Close the back of a soccer robot's trunk, and tie its two sides together there.

- Datum: centreline x = 0, floor top z = 0, y rearward from the hip axis.
- Side plates: inner faces at x ±64, leaning in 15° above z 73. Their rear edges run from y 52 at z 1 to y 66 at z 73, then straight up. Each has holes for M2.5 countersunk screws at (y 45.4, z 11.5) and (y 55.5, z 63.5).
- Top plate: underside at z 119. The side plates end in ledges folded in beneath it, 2 thick, which reach in to x ±39 and back to y 66.
- PC just ahead of it, 8 W: USB and network ports centred on z 86, within x ±18 and 16 high, reach y 64.6 and must stay usable.
- Its aerial radiates to the rear between z 22 and 62, over 90 mm of width. A vented plastic pane, 106 × 54, is available.
- Three leads a side leave at x ±29, just above the floor.
- Must come off for service; 20 needed yearly.

The cover joins two plates and takes knocks, so I keep it in metal: 1.5 mm 5052, laser-cut and folded. One 11° bend at z 73 follows the sides' rear edges. Two flanges 13 deep lie inside the side plates with 0.1 mm of play each, and hold press-in nuts behind the sides' screw holes. Nothing then stands out from the back.

Metal would shut the aerial in. The sloping part therefore has an opening of 96 × 44, and the pane is glued behind it with a 5 mm lap all round.

The ports reach just past the inner face at y 64.5, so they get a window of 40 × 19. Two slots of 3 × 28 on each side of it let the PC's heat out. Notches 14 wide at the foot pass the leads. The upper part narrows to 96 at its top, to stay between the leaning sides.

The part in build123d (millimetres):

```python
"""Rear cover."""

import math
from build123d import *

THICK = 2
THIN = 1.5
CLINCH_HOLE = 4.2
FORK_PLAY = 0.1  # between each flange and its side plate; the screws close it
TRUNK_HALF = 66
TRUNK_FOOT = 52
TRUNK_BACK = 66
TRUNK_KINK = 73
TRUNK_HIGH = 119
TOP_HALF = 52
SIDE_LIFT = 1
FLOOR_WAY = (29, 48)
WAY_HIGH = 8
WAY_WIDE = 14
BACK_SLOPE = math.degrees(math.atan2(TRUNK_BACK - TRUNK_FOOT, TRUNK_KINK - SIDE_LIFT))
BACK_FLANGE, BACK_SPAN, BACK_SCREWS = 13, (3, 68), [(8.5, 9), (8.5, 62)]
VENT, VENT_PITCH, VENT_COUNT, PORT_WINDOW = (28, 3), 8, 9, (86, 40, 19)
VENTS = [(k - (VENT_COUNT - 1) / 2) * VENT_PITCH for k in range(VENT_COUNT)]
RADIO_UP = 42
RADIO_WINDOW = (96, 44)


def outline(*corners):
    """A face through the corners (x, y) or (x, y, radius)."""
    spots = [Vector(c[0], c[1]) for c in corners]
    arcs = []
    for k, (corner, spot) in enumerate(zip(corners, spots)):
        if len(corner) == 2:
            arcs.append([spot])
            continue
        back, ahead = (spots[k - 1] - spot).normalized(), (spots[(k + 1) % len(spots)] - spot).normalized()
        half, r = math.radians(back.get_angle(ahead)) / 2, corner[2]
        middle = spot + (back + ahead).normalized() * (r / math.sin(half) - r)
        arcs.append([spot + back * (r / math.tan(half)), middle, spot + ahead * (r / math.tan(half))])
    edges = []
    for arc, following in zip(arcs, arcs[1:] + arcs[:1]):
        if len(arc) == 3:
            edges.append(Edge.make_three_point_arc(*arc))
        if (arc[-1] - following[0]).length > 1e-6:
            edges.append(Edge.make_line(arc[-1], following[0]))
    return upward(Face(Wire(edges)))


def upward(face):
    return face if face.normal_at().Z > 0 else -face


def both_sides(*half):
    """Corners with their mirror images across the second axis."""
    return [*half, *((-c[0], *c[1:]) for c in reversed(half) if c[0])]


def window(x, y, wide, high, r=2):
    return outline(*((x + u * wide / 2, y + v * high / 2, r) for u, v in ((-1, -1), (1, -1), (1, 1), (-1, 1))))


def way(degrees):
    return math.cos(math.radians(degrees)), math.sin(math.radians(degrees))


def setback(angle, t, r=None):
    """From a bend's outer corner to the start of its radius."""
    return (t + (r or t)) * math.tan(math.radians(angle / 2))


def wall(plane, face, t):
    """A flat of sheet; the plane is its outer face."""
    extrude(plane * face, t, dir=-plane.z_dir)


def cut_out(plane, faces, t):
    for face in faces:
        extrude(plane * face, t, dir=-plane.z_dir, mode=Mode.SUBTRACT)


def bend(plane, a, b, angle, t, r=None):
    """Folds the edge a-b of a flat away from its outer face; the flat lies to the left of a-b.
    Gives the outer face of the next flat, with x along the edge from b toward a, 0 at a, and y on from the end of the bend."""
    a, b = plane.from_local_coords(a), plane.from_local_coords(b)
    along, inward = (b - a).normalized(), -plane.z_dir
    axis = Axis(a + inward * (t + (r or t)), along)
    revolve(Face(Wire.make_polygon([a, b, b + inward * t, a + inward * t])), axis, angle)
    normal = plane.z_dir.rotate(Axis((0, 0, 0), along), angle)
    return Plane(axis.position + normal * (t + (r or t)), -along, normal)


def holes(plane, spots, d, deep, sunk=None):
    with Locations(plane), Locations(*spots):
        if sunk:
            CounterSinkHole(d / 2, sunk / 2, deep, 90)
        else:
            Hole(d / 2, deep)


def side_plane(x):
    """Looks toward +x; sketched in y and z."""
    return Plane.YZ.offset(x)


def rear_plane(y):
    """Looks toward +y; sketched in -x and z."""
    return Plane((0, y, 0), (-1, 0, 0), (0, 1, 0))


BACK = Plane((0, TRUNK_FOOT, SIDE_LIFT), (-1, 0, 0), (0, way(BACK_SLOPE)[0], -way(BACK_SLOPE)[1]))  # outside of the rear cover
BACK_SCREWS_AT = [tuple(BACK.from_local_coords((0, up, -deep)))[1:] for deep, up in BACK_SCREWS]

half, (low, high) = TRUNK_HALF - THICK - FORK_PLAY - 2 * THIN, BACK_SPAN
kink, flange = math.hypot(TRUNK_BACK - TRUNK_FOOT, TRUNK_KINK - SIDE_LIFT) - setback(BACK_SLOPE, THIN), BACK_FLANGE - 2 * THIN
upper = rear_plane(TRUNK_BACK)
with BuildPart() as part:
    wall(BACK, outline(*both_sides((half, low), (half, kink))), THIN)
    for s in (-1, 1):
        tab = bend(BACK, *[(s * half, y) for y in BACK_SPAN[::s]], 90, THIN)
        wall(tab, outline((0, 0), (0, flange, 2), (low - high, flange, 2), (low - high, 0)), THIN)
    for s in (-1, 1):
        holes(side_plane(s * (half + 2 * THIN)), BACK_SCREWS_AT, CLINCH_HOLE, THIN)
    start = bend(BACK, (half, kink), (-half, kink), BACK_SLOPE, THIN).origin.Z
    wall(upper, outline(*both_sides((half, start), (TOP_HALF - 4, TRUNK_HIGH - THICK - 0.5, 2))), THIN)
    cut_out(upper, [window(x, (start + TRUNK_HIGH) / 2, VENT[1], VENT[0], VENT[1] / 2) for x in VENTS if abs(x) >= PORT_WINDOW[1] / 2], THIN)
    cut_out(upper, [window(0, *PORT_WINDOW, 1)], THIN)
    cut_out(BACK, [window(0, RADIO_UP, *RADIO_WINDOW, 4)], THIN)
    cut_out(BACK, [window(s * FLOOR_WAY[0], 0, WAY_WIDE, 2 * WAY_HIGH, 3) for s in (-1, 1)], THIN)

result = part.part
```
